Spray must stay out under the long sides of a drone's cover. Design the seal for one side; the other side takes the same piece turned by 180°.

Measured from the craft's centre, the cover's outer edge runs straight at x = 238 mm from y = -240 to 240 mm. It then turns, with a 16 mm radius, toward (172, ±322). The cover's wall is 2 mm thick, and its rim stands 4 mm above a flat frame plate whose edge lies 2 mm further out; only an antenna's ear, 34 mm wide at y = -90 mm, reaches beyond that.

At each end an arm root 50 mm wide, its lower edges chamfered by 2 mm, crosses this edge. Its axis runs through (241, ±329) at 39° to the x axis, and the seal ends there.

The cover comes off for every battery service and only rests on the seal; its screws go to posts. We need 80 a year.

The gap under the rim is 4 mm, so the seal is 6 mm thick and gets squeezed by a third. That makes up for small errors of a formed cover without lifting it off its posts.

It is 8 mm wide. The outer edge is flush with the plate's; the 2 mm rim then presses 2 mm in from there, with 4 mm of foam left on its inner side, where a thin wall is most likely to stray.

At the ends the piece follows the cover's bend and is cut parallel to the arm roots, half a millimetre clear of each, so it lies flat and doesn't buckle against them. That leaves a gap at each end, 2.5 mm wide at the plate because of the root's chamfer, and left open it would let spray in. So once the piece is bonded, both gaps are filled with neutral-cure silicone, from the plate up to the foam's top, which cures before the cover goes on. The silicone is applied in place, so the model shows the foam alone.

Laser-cutting from closed-cell EPDM foam sheet gives the bent ends in one piece, with no joint at the corners and no cutting die to pay for at 80 a year. Open cells would soak up the spray, and chloroprene or PVC foam gives off hydrogen chloride under the laser. It is bonded to the plate, so it stays put when the cover lifts.

The model, in CadQuery:

```python
"""Side gasket."""

import cadquery as cq

MOTOR_XY = 707
ARM_ANGLE = 39
ARM_L = 600  # fold face to rotor axis
ROOT_W = 50
COVER_CORNERS = [(238, 240), (172, 322), (0, 334)]
GASKET_T = 6
GASKET_W = 8
COVER_R = 16
NOTCH_X = (-85, -40)
QUARTERS = [(1, 1), (-1, 1), (-1, -1), (1, -1)]
ARMS = (ARM_ANGLE, 180 - ARM_ANGLE, 180 + ARM_ANGLE, -ARM_ANGLE)
PODS = [cq.Location((a * MOTOR_XY, b * MOTOR_XY, 0), (0, 0, 1), angle) for angle, (a, b) in zip(ARMS, QUARTERS)]
FOLDS = [pod * cq.Location((-ARM_L, 0, 0)) for pod in PODS]


def mirrored(corners):
    """A whole outline from the corners of its first quarter."""
    half = corners + [(-x, y) for x, y in corners[::-1] if x]
    return half + [(-x, -y) for x, y in half]


def rim_plate(grow):
    """The cover's rim from above, as thick as the gasket."""
    return (
        cq.Workplane("XY")
        .polyline(mirrored(COVER_CORNERS))
        .close()
        .offset2D(grow, "intersection")
        .extrude(GASKET_T)
        .edges("|Z")
        .fillet(COVER_R + grow)
    )


def gasket_stretch(toward):
    """The stretch of the seal under the cover's rim that lies between two arm roots."""
    notches = (
        cq.Workplane("XY")
        .pushPoints([fold * cq.Location((sum(NOTCH_X) / 2, 0, 0)) for fold in FOLDS])
        .rect(NOTCH_X[1] - NOTCH_X[0], ROOT_W + 1)
        .extrude(GASKET_T)
    )  # the gap beside each root is filled with silicone after bonding
    return rim_plate(2).cut(rim_plate(2 - GASKET_W)).cut(notches).solids(toward)


gasket = gasket_stretch(">X")

result = cq.Workplane(obj=gasket.val())
```
